We need the lid of a small belt-drive housing, closed to IP40. Take the motor shaft's centre on the joint face as zero, with x toward the second shaft at 91.5.

The base below has a rim 157 x 60, from x -38 to 119. Its ends are arched to radius 180, and each side has a groove 20 wide and 2 deep at x 45. Its pocket runs from x -26 to 114.5, is at least 39 wide and has 5 mm corner radii. Tapped M5 holes lie at (-32, 0), (63, ±24) and (99, ±24), 12 deep.

Above the joint stand two pulley hexagons, 24.6 across and 4.5 high, and the motor's sleeve, 6 high. That pulley shifts 3 toward the other and 1 away. A bearing bracket 24 wide reaches from x 26 to 103.5, 20 high. The pulleys' flanges, 34 across, come up to 1.7 below the joint. Nothing may touch. Stay within 30 of the joint, with no screw head proud. Build 800 a year.

The tallest thing inside is the 20 mm bracket. I make the room 21 mm deep and the cover 23, which leaves 1 mm of air and a 2 mm roof. It is milled from 6061-T6, inside first and then the outer face, and anodised.

One round-ended room, 35.5 x 128 mm, covers both pulleys, the bracket and the slide's travel, so a single plain pocket does it all. Its width is limited by the screws at y 24: their 10 mm counterbores come within 1.25 mm of it.

A register 1.2 mm high enters the base's pocket with 0.3 mm of total play. It locates the cover and puts a step in the joint. The outline repeats the base's arches and grooves, so the sides run through.

The counterbores are 6 mm deep, which puts a 5 mm screw head 1 mm below the face. M5 x 25 screws then reach 8 mm into the base.

The model, in CadQuery:

```python
"""Cover. X runs from the motor end of the outline, so the brief's zero lies at X = 38; Z = 0 is the joint face, with the roof toward +Z."""

import math

import cadquery as cq

LENGTH = 157
WIDTH = 60
ARCH_R = 180
CORNER_R = 0.8
EDGE_BREAK = 0.5
GROOVE_X = 83
GROOVE_R = 26
GROOVE_DEPTH = 2
COVER_DEPTH = 23
BELT_PITCH = 3
BELT_TEETH = 94  # stock length 282
PULLEY_TEETH = 33
CENTRES = (BELT_TEETH - PULLEY_TEETH) * BELT_PITCH / 2
MOTOR_X = 38
AXIS_X = MOTOR_X + CENTRES
SLIDE_OUT = 1  # the motor pulley's shift away from the other, to take up the belt's stretch
M5_CLEAR = 5.5
M5_COUNTERBORE = 10
HOLE_BREAK = 0.3
COVER_SCREW_Y = 24
COVER_SCREW_ROWS = (101, 137)
COVER_SCREW_END = 6
COVER_SCREW_SINK = 6
COVER_SCREWS = [(COVER_SCREW_END, 0)] + [(x, s * COVER_SCREW_Y) for x in COVER_SCREW_ROWS for s in (1, -1)]
POCKET_FROM = 12
POCKET_TO = 152.5
POCKET_W = 39
POCKET_R = 5
REGISTER_H = 1.2  # enters the base's pocket
REGISTER_PLAY = 0.3
ROOM_W = 35.5  # wider than the pulleys' flanges
ROOM_DEPTH = 21
ROOM_L = CENTRES + SLIDE_OUT + ROOM_W
ROOM_X = (MOTOR_X - SLIDE_OUT + AXIS_X) / 2


def housing(depth):
    """Straight sides with a groove in each, and an arch at either end."""
    half = WIDTH / 2
    rise = ARCH_R - math.sqrt(ARCH_R**2 - half**2)
    body = (
        cq.Workplane("XY")
        .moveTo(rise, -half)
        .lineTo(LENGTH - rise, -half)
        .threePointArc((LENGTH, 0), (LENGTH - rise, half))
        .lineTo(rise, half)
        .threePointArc((0, 0), (rise, -half))
        .close()
        .extrude(depth)
        .edges("|Z")
        .fillet(CORNER_R)
    )
    grooves = (
        cq.Workplane("XY")
        .pushPoints([(GROOVE_X, s * (half - GROOVE_DEPTH + GROOVE_R)) for s in (1, -1)])
        .circle(GROOVE_R)
        .extrude(depth)
    )
    return body.cut(grooves)


register = (
    cq.Workplane("XY")
    .center((POCKET_FROM + POCKET_TO) / 2, 0)
    .rect(POCKET_TO - POCKET_FROM - REGISTER_PLAY, POCKET_W - REGISTER_PLAY)
    .extrude(-REGISTER_H)
    .edges("|Z")
    .fillet(POCKET_R)
)

# room for the hexagons and the counter bearing
room = (
    cq.Workplane("XY", origin=(ROOM_X, 0, -REGISTER_H))
    .slot2D(ROOM_L, ROOM_W)
    .extrude(REGISTER_H + ROOM_DEPTH)
)

cover = housing(COVER_DEPTH).faces("<Z or >Z").edges().chamfer(EDGE_BREAK)
cover = cover.union(register).cut(room)
cover = cover.faces("<Z").edges().chamfer(EDGE_BREAK)
cover = (
    cover.faces(">Z")
    .workplane(origin=(0, 0, COVER_DEPTH))
    .pushPoints(COVER_SCREWS)
    .cboreHole(M5_CLEAR, M5_COUNTERBORE, COVER_SCREW_SINK)
)
cover = (
    cover.faces(">Z")
    .edges("%CIRCLE")
    .filter(lambda e: abs(e.radius() - M5_COUNTERBORE / 2) < 1e-6)
    .chamfer(HOLE_BREAK)
)

result = cover
```
